- Job: floor and end walls of the closed body of a small road robot. 200 a year.
- Datum: road under the axle; x forward, y left, z up, in mm.
- Side walls: inner faces at y ±111.
- Deck above: underside at z 348, one M5 screw at x 307, y 0.
- Electronics shelf: x -84 to 284, at z 236.
- Battery: 160 x 150 x 80, 2.7 kg, centred on x 102. It slides out to the rear. Its cover has M5 screws at y ±92, z 128 and 212.
- Rear switches and sockets at z 290: y -96, -72, -8 and 62 (12 neck), -40 (22), 26 (12.7), 90 (16).
- Pump bay ahead of x 190. The pump comes out forwards. Its cover has M5 screws 198 by 80 apart. Paint may leak here.
- One M25 cable entry in front, z 305.
- Keep 90 clear of the road; a caster swings back to x 367.

The body must keep out road water, yet open at both ends. I make floor and end walls from one strip of 2 mm 5052, laser cut and folded four times, so no cross seam lies under the battery. It is 222 wide and fits between the side walls for welding.

The floor's underside is at z 104. The doorway is 156 wide, 3 more than the battery on each side. It cuts through the rear bend, so the battery slides out without a sill.

In front of the pump the floor turns up at 60 degrees. This face looks forward and down, so rain doesn't run into its 180 x 109 opening, through which the pump comes out. Three 16 mm holes at x 206 drain the bay.

The front wall's inner face at x 291 leaves the shelf 7 mm. A 25 mm lip on top takes the deck's screw. Screw holes are sized for pressed-in nuts, as 2 mm is too thin for a good M5 thread.

CAD program (build123d, mm):

```python
"""Belly pan."""

import math
from build123d import *

LEFT = (0, 1, 0)
SIDES = (-1, 1)  # right, left
THIN = 1.5
SHEET = 2
PLATE = 3
STOUT = 4
BEND_R = {THIN: 1.5, SHEET: 2, PLATE: 4, STOUT: 5}
CLINCH = {4: (5.4, 7.9, 2), 5: (6.4, 8.7, 2), 6: (8.7, 11, 4)}  # hole, body, height
GLAND = (25, 24, 17, 29, 28, 10)  # thread (pitch 1.5), height, bore, flats, cap, neck
UNEF12 = (12.7, 0.907)
TUB_HALF, TUB_REAR, TUB_FLOOR, TUB_CHIN, TUB_FRONT, TUB_SLOPE = 114, -90, 104, 226, 293, 60
TUB_LIP = 25
TUB_IN = TUB_HALF - PLATE
TUB_KNEE = TUB_FLOOR + (TUB_FRONT - TUB_CHIN) * math.tan(math.radians(TUB_SLOPE))
FRONT_GLAND_Z = 305
REAR_PANEL_Z = 290
PANEL = {"Charge fuse": (-96, 12), "Main fuse": (-72, 12), "Main switch": (-40, 22), "Logic fuse": (-8, 12), "Coax socket": (26, UNEF12[0]), "Release switch": (62, 12), "Charge socket": (90, 16)}  # y, thread
DOORWAY_HALF = 78
DOORWAY_TOP = 222
DOOR_SCREWS = [(s * 92, z) for z in (128, 212) for s in SIDES]
DOORWAY_R = 5
CHIN_OPENING = (-90, 90, 9, 118)
CHIN_SCREWS = [(s * 99, up) for up in (24, 104) for s in SIDES]
DRAINS, DRAIN = [(206, y) for y in (-60, 0, 60)], 16
DECK_Z = 350
TUB_TOP = DECK_Z - SHEET
DECK_SCREWS = [*((x, s * 128) for s in SIDES for x in (-30, 121, 272)), (307, 0)]


def unit(degrees):
    return Vector(math.cos(math.radians(degrees)), math.sin(math.radians(degrees)))


def outline(*corners):
    """A polygon; a corner (x, y, r) is rounded."""
    points = [c[:2] for c in corners]
    area = sum(a[0] * b[1] - b[0] * a[1] for a, b in zip(points, points[1:] + points[:1]))
    with BuildSketch() as sketch:
        Polygon(*(points if area > 0 else points[::-1]), align=None)
        for corner in corners:
            if len(corner) > 2 and corner[2]:
                fillet(sketch.vertices().sort_by_distance((*corner[:2], 0))[0], corner[2])
    return sketch.sketch


def panel(x0, x1, y0, y1, r=0):
    return outline((x0, y0, r), (x1, y0, r), (x1, y1, r), (x0, y1, r))


def folded(points, t):
    """The section of a folded sheet: one face runs through the points, and the metal lies to their left."""
    points, r = [Vector(p) for p in points], BEND_R[t]
    normals = [Vector(0, 0, 1).cross(b - a).normalized() for a, b in zip(points, points[1:])]
    near, far = [], []
    for p, n, m in zip(points, normals[:1] + normals, normals + normals[-1:]):
        turn, q = n.cross(m).Z, p + (n + m) * (t / (1 + n.dot(m)))
        radii = (0, 0) if abs(turn) < 1e-6 else (r + t, r) if turn > 0 else (r, r + t)
        near.append((p.X, p.Y, radii[0]))
        far.append((q.X, q.Y, radii[1]))
    return outline(*near, *far[::-1])


def holes(plane, points, diameter, depth):
    """Round holes that reach depth to each side of the plane."""
    with BuildSketch(plane) as sketch:
        with Locations(*points):
            Circle(diameter / 2)
    extrude(sketch.sketch, amount=depth, both=True, mode=Mode.SUBTRACT)


SLANT = Plane(origin=(TUB_CHIN, 0, TUB_FLOOR), x_dir=LEFT, z_dir=(unit(TUB_SLOPE).Y, 0, -unit(TUB_SLOPE).X))

with BuildPart() as piece:
    section = folded([(TUB_REAR, TUB_TOP - 1), (TUB_REAR, TUB_FLOOR), (TUB_CHIN, TUB_FLOOR), (TUB_FRONT, TUB_KNEE), (TUB_FRONT, TUB_TOP - SHEET), (TUB_FRONT + TUB_LIP, TUB_TOP - SHEET)], SHEET)
    extrude(Plane.XZ * section, amount=TUB_IN, both=True)
    floor, rear = Plane.XY.offset(TUB_FLOOR), Plane.YZ.offset(TUB_REAR)
    extrude(rear * outline((-DOORWAY_HALF, TUB_FLOOR - 1), (DOORWAY_HALF, TUB_FLOOR - 1), (DOORWAY_HALF, DOORWAY_TOP, DOORWAY_R), (-DOORWAY_HALF, DOORWAY_TOP, DOORWAY_R)), amount=8, both=True, mode=Mode.SUBTRACT)
    holes(rear, DOOR_SCREWS, CLINCH[5][0], 3)
    for y, neck in PANEL.values():
        holes(rear, [(y, REAR_PANEL_Z)], neck + 0.3, 3)
    holes(floor, DRAINS, DRAIN, 3)
    extrude(SLANT * panel(*CHIN_OPENING, 6), amount=3, both=True, mode=Mode.SUBTRACT)
    holes(SLANT, CHIN_SCREWS, CLINCH[5][0], 3)
    holes(Plane.YZ.offset(TUB_FRONT), [(0, FRONT_GLAND_Z)], GLAND[0] + 0.3, 3)
    holes(Plane.XY.offset(TUB_TOP), DECK_SCREWS[-1:], CLINCH[5][0], 3)

result = piece.part
```
